Job: clamp a drone's arm tube in its hinge socket, at the end nearest the body, where bending is greatest.

The socket's neck is 43 mm outside and 18 mm long, with a 40.1 mm bore and a 2 mm slit along its underside. The tube inside is 40 mm. Your part slides on from the neck's open end and must close that 0.1 mm, then keep the joint tight while up to 109 N m of bending comes and goes with rotor thrust. It must come off again for repairs with an ordinary hex key from the side.

The joint is outdoors and washed daily. Make 400 a year.

Closing the bore by 0.1 mm takes up only 0.3 mm of circumference, so a split ring with cross screws is enough. It is milled from 6061-T6.

The ring covers the neck's full 18 mm, which spreads its grip over the length that the bending tries to work loose. That width takes two M3 screws, 9 mm apart, where one in the middle would leave the ends slack. Both pass a 12 mm wide lug underneath, with clear holes in one ear and threads in the other.

The gap between the ears is 3 mm, wider than the socket's slit, so the ears don't meet first. The band is 3.5 mm thick, 3 mm at two side flats, and fillets of 2.1 mm ease its bend into the lug. A chamfer at one end of the 43 mm bore helps it on to the neck.

On the plain ear the screws' heads wouldn't sit flat: they are 5.5 mm across and reach 0.6 mm on to the fillet, which stands 0.09 mm proud of the ear there. So each clear hole has a spot face 6.5 mm across, sunk 0.1 mm into the ear's side, so that the cutter cleans the whole seat.

The model, in FreeCAD:

```python
"""Root ring."""

import math

import FreeCAD as App
import Part
from FreeCAD import Vector

CLEAR = {2: 2.4, 3: 3.4, 4: 4.5, 5: 5.5, 6: 6.6}  # ISO 273 medium clearance holes
LEAD_IN = 0.4                                    # chamfer at the mouth of a bore
X = Vector(1, 0, 0)
Y = Vector(0, 1, 0)
NECK_R = 21.5
RING_R = 25
RING_FLAT = 24.5
LUG_HALF = 6
LUG_END = 32.5
LUG_CORNER = 1.5
LUG_SCREW = 28
SLIT = 2
ROOT_RING_W = 18
ROOT_RING_SCREWS = (-4.5, 4.5)
HEAD_FACE = 6.5                                  # spot face for an M3 screw's head
FACE_SUNK = 0.1                                  # its depth in the ear's side


def rods(points, way, d, length):
    return [Part.makeCylinder(d / 2, length, p, way) for p in points]


def lead_in(mouth, way, d):
    return Part.makeCone(d / 2 + LEAD_IN, d / 2 - LEAD_IN, 2 * LEAD_IN, mouth, way)


def line(a, b):
    return Part.LineSegment(a, b).toShape()


def arc(a, b, centre):
    """The shorter arc from a to b."""
    way = (a + b) * 0.5 - centre
    middle = centre + way * ((a - centre).Length / way.Length)
    return Part.Arc(a, middle, b).toShape()


def ring_profile(root):
    """Section in the YZ plane: ring, flats, slit and lug."""
    origin = Vector(0, 0, 0)
    half_slit = (SLIT + 1) / 2
    flat_z = math.sqrt(RING_R**2 - RING_FLAT**2)

    # fillet between the lug's side and the ring
    root_y = LUG_HALF + root
    root_centre = Vector(0, root_y, -math.sqrt((RING_R + root)**2 - root_y**2))

    slit_top = Vector(0, half_slit, -math.sqrt(NECK_R**2 - half_slit**2))
    slit_end = Vector(0, half_slit, -LUG_END)
    corner_end = Vector(0, LUG_HALF - LUG_CORNER, -LUG_END)
    corner_side = Vector(0, LUG_HALF, LUG_CORNER - LUG_END)
    corner_centre = Vector(0, LUG_HALF - LUG_CORNER, LUG_CORNER - LUG_END)
    root_lug = Vector(0, LUG_HALF, root_centre.z)
    root_ring = root_centre * (RING_R / (RING_R + root))
    flat_low = Vector(0, RING_FLAT, -flat_z)
    flat_high = Vector(0, RING_FLAT, flat_z)

    half = [
        line(slit_top, slit_end),
        line(slit_end, corner_end),
        arc(corner_end, corner_side, corner_centre),
        line(corner_side, root_lug),
        arc(root_lug, root_ring, root_centre),
        arc(root_ring, flat_low, origin),
        line(flat_low, flat_high),
    ]
    outside = arc(flat_high, Vector(0, -RING_FLAT, flat_z), origin)
    other_half = [e.mirror(origin, Y) for e in reversed(half)]
    neck = Part.Arc(Vector(0, -half_slit, slit_top.z), Vector(0, 0, NECK_R), slit_top).toShape()
    return Part.Face(Part.Wire(half + [outside] + other_half + [neck]))


def slit_ring(width, screws, root):
    """Squeezes a socket's slit neck on its tube; root: the radius at the foot of its lug."""
    ring = ring_profile(root).translated(X * (-width / 2)).extrude(X * width)
    holes = rods([Vector(x, 0, -LUG_SCREW) for x in screws], -Y, CLEAR[3], LUG_HALF)
    faces = rods([Vector(x, FACE_SUNK - LUG_HALF, -LUG_SCREW) for x in screws], -Y, HEAD_FACE, 3)  # the heads would else ride on the fillet
    threads = rods([Vector(x, 0, -LUG_SCREW) for x in screws], Y, 3, LUG_HALF)
    for tool in holes + faces + threads:
        ring = ring.cut(tool)
    return ring.cut(lead_in(X * (width / 2), -X, 2 * NECK_R))


ROOT_RING = (ROOT_RING_W, ROOT_RING_SCREWS, 2.1)

result = slit_ring(*ROOT_RING)
Part.show(result)
```
